In a 12 kV switchgear panel, one conductor per phase joins the incoming cable to its current transformer, earthing contact and voltage sensor. Datum: centre of the transformer's lower terminal, which faces forward.
- Transformer terminal: four M12 threads on a 40 mm square.
- Post insulator: M12, same plane, 155 mm lower. The earthing contact bolts to the conductor's front with M12 at 155 and 210 mm below datum.
- Cable terminal: horizontal, top face 70 mm up; M12 at 125 mm forward, 20 left, and 85 forward, 20 right.
- Sensor: M12, facing rearward, 327 mm forward at datum height; a 30 mm tap bar shares its bolt.
- The transformer's upper bar ends 110 mm up. Touching it would bypass the transformer.
- 1,250 A; 25 kA for 4 s; 63 kA peak. Phases stand 210 mm apart, with 125 mm of air wanted between them.
- Condensation at night.
- 4,500 a year.

Surviving 25 kA for 4 s takes 25,000 × √4 / 143 = 350 mm² of copper. I use flat bar, 80 × 10 mm. Where two 13.5 mm holes lie side by side, 530 mm² remain, or 2.4 A/mm² at 1,250 A. The 80 mm width leaves 130 mm of air between phases.

One piece with two bends reaches every connection, so there are no extra joints to heat up. The horizontal run lies on the cable terminal and stays 30 mm below the transformer's upper bar, so the load current can't bypass the transformer. Bends have an inside radius of 15 mm and end above the terminal's bolt washers, which therefore sit flat.

The rear leg runs on down to the post insulator, which steadies it against 2×10⁻⁷ × 63,000² / 0.21 = 3.8 kN a metre. Sawing, bending and drilling suit 4,500 a year without special tools. Epoxy covers all but the joints against condensation.

CAD program (OpenSCAD, mm):

```openscad
// Cable bar. y runs rearward from the faces of the panel's front posts, z up from the floor; the brief's datum lies at (0, 1175, 775).

$fn = 96;

eps = 1;
CLEAR_12 = 13.5;
SPLIT = 710;
PARTITION = SPLIT - 2;
BAR_W = 80;
BAR_T = 10;
BAR_BEND = 15;  // inside bend radius
BAR_END = [[-20, -20], [-20, 20], [20, -20], [20, 20]];  // bar end 80: four 13.5 holes
BAR_LAP = [BAR_END[0], BAR_END[3]];
POST_HEIGHT = 140;
BUS_FRONT = PARTITION + POST_HEIGHT + BAR_T / 2;
CT_Z = 850;
CT_FACE = 1175;
CT_PAD = 75;
TERMINAL_Y = 1070;
SENSOR_Z = 775;
SWITCH_POST_Z = 620;
SWITCH_BOLT_Z = 565;
CT_BAR_Y = CT_FACE - BAR_T / 2;

function arc(centre, r, from, to) =
    let (steps = $fn / 4)
    [for (i = [0 : steps])
        let (a = from + (to - from) * i / steps)
        centre + r * [cos(a), sin(a)]];

function reversed(points) = [for (i = [len(points) - 1 : -1 : 0]) points[i]];

// One face of the bar in (y, z), from the sensor's end to the earthing contact's end, with bend radius r
function face(r) =
    let (
        bend = BAR_BEND + BAR_T / 2,
        bus = [BUS_FRONT + bend, CT_Z - bend],
        ct = [CT_BAR_Y - bend, CT_Z - bend]
    )
    concat(
        [[bus[0] - r, SENSOR_Z - 30]],
        arc(bus, r, 180, 90),
        arc(ct, r, 90, 0),
        [[ct[0] + r, SWITCH_BOLT_Z - 20]]
    );

module drill(d) {
    cylinder(h = BAR_T + 2 * eps, d = d, center = true);
}

// Holes along y, at points (x, z)
module drill_upright(y, points, d) {
    for (p = points)
        translate([p[0], y, p[1]])
            rotate([90, 0, 0])
                drill(d);
}

// Holes along z, at points (x, y)
module drill_level(z, points, d) {
    for (p = points)
        translate([p[0], p[1], z])
            drill(d);
}

difference() {
    rotate([90, 0, 90])
        linear_extrude(height = BAR_W, center = true)
            polygon(concat(face(BAR_BEND + BAR_T), reversed(face(BAR_BEND))));

    drill_upright(CT_BAR_Y, [for (p = BAR_END) p + [0, CT_Z - CT_PAD]], CLEAR_12);
    drill_upright(CT_BAR_Y, [[0, SWITCH_POST_Z], [0, SWITCH_BOLT_Z]], CLEAR_12);
    drill_level(CT_Z, [for (p = BAR_LAP) p + [0, TERMINAL_Y]], CLEAR_12);
    drill_upright(BUS_FRONT, [[0, SENSOR_Z]], CLEAR_12);
}
```
